Two small servo motors in each robot's forearm drive toothed belts, and each needs a mounting that lets it shift ±2 mm along the forearm to tighten its belt. That makes 600 mountings a year. The motor weighs 1.3 kg and has a 60 mm square flange, a 50 mm pilot and four M4 clearance holes on a 70 mm circle, screwed from the motor's side. It hangs in a 68 x 66 mm window. From the motor's axis, four M4 threads in the forearm lie at ±40.5 mm along it and ±11 mm across. The room is a cross-shaped pocket 13 mm deep, 102 x 40 mm and 68 x 64 mm. Drive adds about 31 N to the belt's tension.

The motor's screws come from behind, so the mounting itself must hold their threads. Mild steel 5 mm thick gives M4 a full 5 mm of thread without nuts, and a laser cuts the outline. The middle is 62 mm square, to carry the motor's flange. Ears 96 mm long and 38 mm wide reach 14 mm past the window on either side and rest on the forearm. Four slots, 5 mm wide and 9 mm long, give the ±2 mm of travel under washers, and the plate still clears the pocket's ends at both limits. The centre hole is 50.4 mm, loose on the pilot, because the belt sets the motor's place and not the hole. The eight outer corners are rounded to 4 mm to clear the pocket's milled corners. The four inner corners between middle and ears have a radius of only 1 mm, which leaves 1 mm of room at both limits. With 4 mm there too, they would strike the pocket's jutting corners after about 1.6 mm of travel either way, and at 2 mm would overlap them by 0.24 mm. Zinc plating keeps rust off the sliding faces.

The model, in OpenSCAD:

```openscad
// Motor plate. Carries a wrist motor, and slides in its slots to tighten the belt.

$fn = 96;
eps = 0.5;

// J5 and J6, 200 W
SMALL_PILOT = 50;
SMALL_CIRCLE = 70;
SMALL_SCREW = 4;

TENSION = 2;
MOTOR_PLATE_T = 5;
PLATE_BODY = 31;
PLATE_EARS = [48, 19];
PLATE_HOLES = [40.5, 11];

// Places on a bolt circle.
function ring(circle, count, start = 0) =
    [for (k = [0 : count - 1])
        let (angle = start + 360 * k / count)
        circle / 2 * [cos(angle), sin(angle)]];

// The corners of a rectangle.
function four(u, v) = [[u, v], [-u, v], [-u, -v], [u, -v]];

module rounded_rectangle(size, r) {
    offset(r = r)
        square([size[0] - 2 * r, size[1] - 2 * r], center = true);
}

module slot(length, d) {
    hull()
        for (x = [-length / 2, length / 2])
            translate([x, 0]) circle(d = d);
}

module flat() {
    difference() {
        // inner corners: small, to clear the pocket's jutting ones
        offset(r = -1) offset(delta = 1) {
            rounded_rectangle([2 * PLATE_BODY, 2 * PLATE_BODY], 4);
            rounded_rectangle(2 * PLATE_EARS, 4);
        }
        circle(r = SMALL_PILOT / 2 + 0.2);
        for (at = four(PLATE_HOLES[0], PLATE_HOLES[1]))
            translate(at) slot(2 * TENSION, 5);
    }
}

module plate() {
    difference() {
        linear_extrude(height = MOTOR_PLATE_T) flat();

        // motor screws
        for (at = ring(SMALL_CIRCLE, 4, 45))
            translate([at[0], at[1], -eps])
                cylinder(d = SMALL_SCREW, h = MOTOR_PLATE_T + 2 * eps);
    }
}

plate();
```
